18,000 a year of one flat iron sheet, stacked to form the stator of a servomotor.

The stack is shrunk into an aluminium shell with a 100 mm bore and must stay tight to about 100 °C. A 3 mm pin through the shell's wall fixes its angle, pointing straight at the axis and reaching 1.5 mm inside the bore. Inside runs a rotor 60 mm across with ten poles, at 3,000 rpm; the two must never touch.

Each sheet carries twelve coils, one to a tooth, each of 100 turns of 0.67 mm wire. Lining paper 0.25 mm thick goes between wire and iron, and the wire is laid in from the bore's side. The winding works at up to 140 °C. Iron loss matters, because the motor cools only through its surface.

Ten poles at 3,000 rpm turn the field over at 250 Hz, so the iron is 0.5 mm electrical steel, and 18,000 a year pay for a stamping tool. Bore and outside are cut in one stroke, which keeps the air gap even.

The bore is 61 mm, a gap of 0.5 mm. The outside is 100.1 mm, 0.1 mm over the shell's bore. Teeth are 8 mm wide with parallel sides. Each slot runs from 32 to 45 mm radius and has about 160 mm² of room; two coil sides bring 2 × 100 × 0.353 = 71 mm² of copper, a fill of 44%. The mouth is 3 mm wide for the wire. Corners of 0.5 mm spare the tool and the paper.

Flux from a tooth splits into two paths of about 4 mm each, and at least 4.4 mm of iron lies behind the slots. The pin's notch is cut behind a tooth, where it narrows neither path.

CAD program (build123d, mm):

```python
"""Stator lamination."""

import math
from build123d import *

STATOR_GRIP = 0.1
STATOR_D = 100
STATOR_BORE = 61
LAMINATION_T = 0.5
SLOTS = 12
TOOTH_W, SLOT_MOUTH, SLOT_IN, SLOT_OUT, SLOT_R = 8, 3, 32, 45, 0.5  # slot: radial limits and corner radius
NOTCH_DEPTH, NOTCH_R, NOTCH_ANGLE = 1.5, 0.3, 270  # behind the lowest tooth: it clocks the laminations and takes the stator's pin
STATOR_PIN_D = 3
STATOR_PIN_GRIP = 0.02
STATOR_PIN_SEAT = STATOR_PIN_D - STATOR_PIN_GRIP


def slot_corners(inset=0.0):
    """One side of a stator slot that lies along +x, from the tooth's tip to the yoke."""
    half = math.radians(180 / SLOTS)
    return [(x, x * math.tan(half) - (TOOTH_W / 2 + inset) / math.cos(half)) for x in (SLOT_IN + inset, SLOT_OUT - inset)]


def slot_outline(inset=0.0):
    (x0, y0), (x1, y1) = slot_corners(inset)
    return [(x0, -y0), (x1, -y1), (x1, y1), (x0, y0)]


def slot_sketch():
    """A stator slot along +x, with its mouth."""
    with BuildSketch(mode=Mode.PRIVATE) as slot:
        Polygon(*slot_outline(), align=None)
        fillet(slot.vertices(), SLOT_R)
        with Locations((SLOT_IN, 0)):
            Rectangle(2 * SLOT_MOUTH, SLOT_MOUTH)
    return slot.sketch


with BuildPart() as lamination:
    with BuildSketch():
        Circle((STATOR_D + STATOR_GRIP) / 2)
        Circle(STATOR_BORE / 2, mode=Mode.SUBTRACT)
        with PolarLocations(0, SLOTS, 180 / SLOTS):
            add(slot_sketch(), mode=Mode.SUBTRACT)
        with PolarLocations(STATOR_D / 2, 1, NOTCH_ANGLE):
            RectangleRounded(2 * NOTCH_DEPTH, STATOR_PIN_SEAT, NOTCH_R, mode=Mode.SUBTRACT)
    extrude(amount=LAMINATION_T)

result = lamination.part
```
